Students lock the angle of a clamp's head with this nut, by hand and often with wet fingers.

- It runs on an M6 steel stem and tightens against the end of a round socket, which offers a flat ring from 7 to 12.4 mm in diameter, square to the stem.
- On the other side the stem steps up to 8 mm diameter, where the nut stops.
- Thread available for it: 8 mm of length, out of the 16 mm or so between the socket and the step. The rest stays free, so that the nut can back off and the head can turn.
- Hand torque: 1 N m in normal use, and 1.5 N m without damage. At 1 N m it presses on the socket with about 760 N.
- Wiped with water and 70% ethanol.
- 20,000 pieces a year.

Wet fingers need a long lever, so the nut has two wings spanning 40 mm. With the fingers some 32 mm apart, 1 N m takes about 31 N on each wing. The wings are 5 mm thick with rounded ends, and run smoothly into a 13.5 mm hub.

The shape suits zinc die casting. The wings part along their middle plane, and both faces have panels sunk 0.8 mm, which save metal and leave a rim about 1 mm wide.

An 11 mm land stands 0.3 mm proud of the nut's face. Only this touches the socket, so the wings never scrape it, and it lies wholly inside the socket's 12.4 mm flat. From land to back the nut is 7.9 mm long, which just uses the thread allowed. Both ends are countersunk, so the nut starts easily. Chrome over nickel and copper stands the handling and wiping.

CAD program (FreeCAD, mm):

```python
"""Wing nut."""

import math
import FreeCAD as App
import Part
from FreeCAD import Vector

THREAD, COUNTERSINK = 6, 7
DRAFT = 2
SMALL_EDGE = 0.5
NUT_SPAN, NUT_LENGTH, NUT_HUB_D = 40, 7.6, 13.5
NUT_LAND_D, NUT_FACE = 11, -4.1
WING_THICK, WING_ROOT, WING_BLEND = 5, 9, 1.5
PANEL_RIM, PANEL_DEPTH, PANEL_DRAFT = 1.3, 0.8, 15


def polar(length, angle, origin=(0, 0)):
    return (origin[0] + length * math.cos(math.radians(angle)),
            origin[1] + length * math.sin(math.radians(angle)))


def slope(angle):
    return math.tan(math.radians(angle))


def line(a, b):
    return Part.LineSegment(a, b).toShape()


def arc(a, b, c):
    return Part.Arc(a, b, c).toShape()


def slot(z, inset):
    """The nut's plan, a slot along Y, drawn in by the inset."""
    r = NUT_LENGTH / 2 - inset
    c = (NUT_SPAN - NUT_LENGTH) / 2
    p = [Vector(r, -c, z), Vector(r, c, z), Vector(-r, c, z), Vector(-r, -c, z)]
    return Part.Wire([
        line(p[0], p[1]),
        arc(p[1], Vector(0, c + r, z), p[2]),
        line(p[2], p[3]),
        arc(p[3], Vector(0, -c - r, z), p[0]),
    ])


def panel(end, z, grow):
    """A wing panel's outline, round at the tip and square at the root."""
    r = NUT_LENGTH / 2 - PANEL_RIM + grow
    c = end * (NUT_SPAN - NUT_LENGTH) / 2
    root = end * (WING_ROOT + PANEL_RIM - grow)
    p = [Vector(r, root, z), Vector(r, c, z), Vector(-r, c, z), Vector(-r, root, z)]
    return Part.Wire([
        line(p[0], p[1]),
        arc(p[1], Vector(0, c + end * r, z), p[2]),
        line(p[2], p[3]),
        line(p[3], p[0]),
    ])


def hub_and_wings():
    """The nut's outline seen along X, as a prism."""
    flank = math.degrees(math.atan2(WING_THICK / 2, WING_ROOT)
                         + math.acos(NUT_HUB_D / 2 / math.hypot(WING_ROOT, WING_THICK / 2)))
    tip = NUT_SPAN / 2 + 1
    blend = (WING_ROOT + WING_BLEND * slope((90 - flank) / 2), WING_THICK / 2 + WING_BLEND)
    corners = [
        (tip, WING_THICK / 2),
        polar(WING_BLEND, -90, blend),
        polar(WING_BLEND, (flank - 270) / 2, blend),
        polar(WING_BLEND, flank - 180, blend),
        polar(NUT_HUB_D / 2, flank),
    ]

    def at(y, z):
        return Vector(-NUT_LENGTH, y, z)

    edges = []
    for side in (1, -1):
        # From one wing tip over the hub to the other
        p = [at(side * y, side * z) for y, z in corners]
        q = [at(-side * y, side * z) for y, z in corners]
        edges += [
            line(p[0], p[1]),
            arc(p[1], p[2], p[3]),
            line(p[3], p[4]),
            arc(p[4], at(0, side * NUT_HUB_D / 2), q[4]),
            line(q[4], q[3]),
            arc(q[3], q[2], q[1]),
            line(q[1], q[0]),
            line(q[0], at(-side * tip, -side * WING_THICK / 2)),
        ]
    return Part.Face(Part.Wire(edges)).extrude(Vector(2 * NUT_LENGTH, 0, 0))


def wing_nut_casting():
    upper, lower = [
        Part.makeLoft([slot(0, 0), slot(side * NUT_HUB_D, NUT_HUB_D * slope(DRAFT))], True, True)
        for side in (1, -1)
    ]
    nut = upper.fuse(lower).removeSplitter()
    # The hub runs out into the wings
    nut = nut.common(hub_and_wings()).removeSplitter()
    rim = [e for e in nut.Edges
           if min(abs(v.Z) for v in e.Vertexes) > 1 and e.BoundBox.YLength > 0.1]
    nut = nut.makeFillet(SMALL_EDGE, rim)
    # Sunk panels in both faces of the wings
    floor = WING_THICK / 2 - PANEL_DEPTH
    for side in (1, -1):
        for end in (1, -1):
            nut = nut.cut(Part.makeLoft([
                panel(end, side * floor, 0),
                panel(end, side * (floor + 2 * PANEL_DEPTH), 2 * PANEL_DEPTH * slope(PANEL_DRAFT)),
            ], True, True))
    # Flat land that bears on the socket
    land = Part.makeCylinder(NUT_LAND_D / 2, -NUT_FACE, Vector(NUT_FACE, 0, 0), Vector(1, 0, 0))
    return nut.fuse(land).removeSplitter()


nut = wing_nut_casting()

# M6 hole right through, countersunk at 45 degrees from both faces
nut = nut.cut(Part.makeCylinder(THREAD / 2, 2 * NUT_LENGTH, Vector(-NUT_LENGTH, 0, 0), Vector(1, 0, 0)))
for x, way in ((NUT_FACE, -1), (NUT_LENGTH / 2, 1)):
    nut = nut.cut(Part.makeCone(COUNTERSINK, 0, COUNTERSINK,
                                Vector(x + way * COUNTERSINK / 2, 0, 0), Vector(-way, 0, 0)))

result = nut
Part.show(result)
```
